All the cooling air of a cabinet-built compressor, 650 m³/h, enters through its rear door, which also gives access to the oil filler. Heights are from the cabinet floor, sideways from the middle, depths from the outer face.
- The posts stand 656 mm apart; the panel above begins at 544 mm.
- The door stands on the floor on two 6 mm pins, welded into it. The floor's holes are 150 mm to each side, 17 mm deep.
- It must tilt out and lift off.
- Two key latches, barrel 19 mm with flats 16 mm apart, sit 160 mm to each side at 494 mm.
- Sponge strips, 6 mm thick at the sides and 7.5 mm on top, are to be squeezed by a third. The posts' sealing strips lie 25 mm deep.
- A filter mat, 540 x 400 mm, is held inside, centred at 250 mm.
- No finger may get in.
- 400 a year.

The air sets the pattern of this door: 253 slots of 40 x 8 mm, with 8 mm of metal between them. They open 253 x 40 x 8 = 0.081 m², so the air enters at 650 / 3600 / 0.081 = 2.2 m/s. At 8 mm they are too narrow for a finger. The field measures 520 x 360 mm and lies wholly in front of the mat, so every slot is covered by it.

The rest is a folded pan of 1.2 mm DC01, 652 x 539 mm, made with laser and brake. Its sides are 21 mm deep, which leaves 4 mm for the 6 mm strip. At the top, a gap of 5 mm squeezes the 7.5 mm strip by the same third. The side strips sit on lips turned inward by 10.5 mm.

The bottom edge is folded in 25 mm and takes the pins in two 6.5 mm holes. With pins in place of hinges, the door tilts and lifts away. The latch holes have flats, so that the barrels can't turn with the key.

CAD program (CadQuery, mm):

```python
"""Rear door."""

import cadquery as cq

CAB_L = 900
FLOOR_Z = 605
POST_FRONT = 122
PANEL_T = 1.2
PANEL_DEPTH = 25
PANEL_GAP = 2
FRONT_W = CAB_L - 2 * (POST_FRONT + PANEL_GAP)
FRONT_SEAM_Z = 1149
DOOR_GAP = 5
FRONT_LATCH_X = 160
LATCH_DROP = 50
DOOR_PIN_X = 150
DOOR_PIN_IN = 17
DOOR_SIDE_DEPTH = 21
DOOR_LIP = 10.5
MAT_Y = 250
INLET_SLOT = (40, 8)
INLET_WEB = 8

height = FRONT_SEAM_Z - DOOR_GAP - FLOOR_Z
bend = 2 * PANEL_T
closer = PANEL_T - 0.2
STANDING = (True, False, False)

# the face with its two sides, whose lips fold inward
sides = (
    cq.Workplane("XY", origin=(0, bend, 0))
    .box(FRONT_W, height - 2 * bend, DOOR_SIDE_DEPTH, centered=STANDING)
    .edges("|Y")
    .fillet(bend)
)
sides_inside = (
    cq.Workplane("XY", origin=(0, 0, PANEL_T))
    .box(FRONT_W - 2 * PANEL_T, height, DOOR_SIDE_DEPTH - 2 * PANEL_T, centered=STANDING)
    .edges("|Y")
    .fillet(PANEL_T)
)
between_lips = cq.Workplane("XY", origin=(0, 0, PANEL_T)).box(
    FRONT_W - 2 * DOOR_LIP, height, PANEL_DEPTH, centered=STANDING
)
sides = sides.cut(sides_inside).cut(between_lips)

# the face with its bottom and top walls
ends = (
    cq.Workplane("XY")
    .box(FRONT_W - 2 * bend, height, PANEL_DEPTH, centered=STANDING)
    .edges("|X and <Z")
    .fillet(bend)
)
ends_inside = (
    cq.Workplane("XY", origin=(0, PANEL_T, PANEL_T))
    .box(FRONT_W, height - 2 * PANEL_T, PANEL_DEPTH, centered=STANDING)
    .edges("|X and <Z")
    .fillet(PANEL_T)
)
ends = ends.cut(ends_inside)

# the walls run on to close the corners
side_closers = (
    cq.Workplane("XY", origin=(0, height / 2, bend))
    .rarray(FRONT_W - PANEL_T, height - 2 * bend + closer, 2, 2)
    .rect(PANEL_T, closer)
    .extrude(DOOR_SIDE_DEPTH - 2 * bend)
)
end_closers = (
    cq.Workplane("XY", origin=(0, height / 2, bend))
    .rarray(FRONT_W - 2 * bend + closer, height - PANEL_T, 2, 2)
    .rect(closer, PANEL_T)
    .extrude(PANEL_DEPTH - bend)
)

slots = (
    cq.Workplane("XY", origin=(0, MAT_Y, 0))
    .rarray(INLET_SLOT[0] + INLET_WEB, INLET_SLOT[1] + INLET_WEB, 11, 23)
    .rect(*INLET_SLOT)
    .extrude(PANEL_T)
)

# flatted holes for the latches
latch_plane = cq.Workplane("XY", origin=(0, FRONT_SEAM_Z - LATCH_DROP - FLOOR_Z, 0))
latch_points = [(-FRONT_LATCH_X, 0), (FRONT_LATCH_X, 0)]
latches = (
    latch_plane.pushPoints(latch_points)
    .circle(19.2 / 2)
    .extrude(PANEL_T)
    .intersect(latch_plane.pushPoints(latch_points).rect(16.2, 20).extrude(PANEL_T))
)

pins = (
    cq.Workplane("XZ", origin=(0, 0, DOOR_PIN_IN))
    .pushPoints([(-DOOR_PIN_X, 0), (DOOR_PIN_X, 0)])
    .circle(6.5 / 2)
    .extrude(-PANEL_T)
)

# A lift-off door standing on y = 0; the lips of its sides carry seals, which bear on the posts.
result = (
    sides.union(ends)
    .union(side_closers)
    .union(end_closers)
    .cut(slots)
    .cut(latches)
    .cut(pins)
)
```
